Carries a soft tyre on the output shaft of a small gearmotor in a line-following robot. Distances run along the axle from the gearbox's front face, outward positive.
- Shaft: 2.97 mm, D section 2.5 mm over the flat; flat from 3 to 14 mm, where the shaft ends.
- Gearbox and motor: 16 mm across, behind the face. A 4.6 mm boss stands out 1.6 mm.
- Chassis edge at −16 mm; nothing may pass +26 mm.
- Tyre: silicone sleeve 28 mm wide, moulded bore 22.2 mm, to sit stretched by 5 to 10 %. Its middle belongs within 2 mm of the face, since the shaft's bush ends at +1 mm.
- 0.025 N m at stall, 3000 rpm, 1.5 N wheel load.
- Removable with small hand tools; the tyre may come off first.
- 1,200 a year.

To bring the tyre's middle back over the bush, the hub has to reach around the gearbox. A pocket 18 mm across and 16.5 mm deep does this, with 1 mm of air all round. The hub runs from −14 to +16 mm, and the tyre's middle lands at +1.

It is turned from 6061-T6 bar. Pocket, 3 mm bore and tyre seat are cut in one chucking, so the tyre runs true to the shaft. The seat is 24 mm across, which stretches the tyre by 8 % and leaves a 3 mm wall over the pocket. Flanges 1 mm thick and 29 mm across keep the sleeve from walking off, yet it can still be rolled over them.

An M4 set screw enters through the seat at +8 mm and bears on the flat. At stall it holds about 25 N at a 1 mm lever. The tyre hides it. The outer face has six shallow 4 mm holes.

The part in CadQuery (millimetres):

```python
"""Wheel hub. z = 0 is the inner face; the set screw comes in from +y."""

import math
import cadquery as cq

TYRE_W = 28
HUB_L = 30
FLANGE_D, FLANGE_T, HUB_EDGE = 29, 1, 0.3
SEAT_D = 24
POCKET_D = 18
POCKET_DEPTH = 16.5  # takes the gearbox
HUB_BORE = 3  # H7 for a 3 mm D shaft
FACE_HOLES, FACE_HOLE_D, FACE_HOLE_PCD, FACE_HOLE_DEPTH, DRILL_POINT = 6, 4, 18, 2.5, 118
SET_SCREW_AT = 22
SET_SCREW_D = 4
SET_TAP_DRILL, SET_DRILL_PAST = 3.3, 2.5  # the tap drill runs past the bore

point = FACE_HOLE_D / 2 / math.tan(math.radians(DRILL_POINT / 2))

# every rim but the one at the bottom of the pocket is chamfered
hub = (
    cq.Workplane("XY")
    .circle(FLANGE_D / 2)
    .extrude(HUB_L)
    .cut(cq.Workplane("XY").circle(POCKET_D / 2).extrude(POCKET_DEPTH))
    .cut(cq.Workplane("XY").circle(HUB_BORE / 2).extrude(HUB_L))
    .edges("%CIRCLE")
    .filter(lambda e: e.radius() < HUB_BORE or abs(e.Center().z - POCKET_DEPTH) > HUB_EDGE)
    .chamfer(HUB_EDGE)
)

seat = (
    cq.Workplane("XY")
    .workplane(offset=FLANGE_T)
    .circle(FLANGE_D)
    .circle(SEAT_D / 2)
    .extrude(TYRE_W)
)

face_hole = (
    cq.Workplane("XZ")
    .moveTo(0, HUB_L - FACE_HOLE_DEPTH - point)
    .lineTo(FACE_HOLE_D / 2, HUB_L - FACE_HOLE_DEPTH)
    .lineTo(FACE_HOLE_D / 2, HUB_L)
    .lineTo(0, HUB_L)
    .close()
    .revolve(360, (0, 0, 0), (0, 1, 0))
    .val()
)
face_holes = (
    cq.Workplane("XY")
    .polarArray(FACE_HOLE_PCD / 2, 0, 360, FACE_HOLES)
    .eachpoint(lambda loc: face_hole.moved(loc))
)

set_plane = cq.Workplane("XZ", origin=(0, 0, SET_SCREW_AT))
set_screw = set_plane.circle(SET_SCREW_D / 2).extrude(-SEAT_D)
set_drill = set_plane.circle(SET_TAP_DRILL / 2).extrude(SET_DRILL_PAST)

result = hub.cut(seat).cut(face_holes).cut(set_screw).cut(set_drill)
```
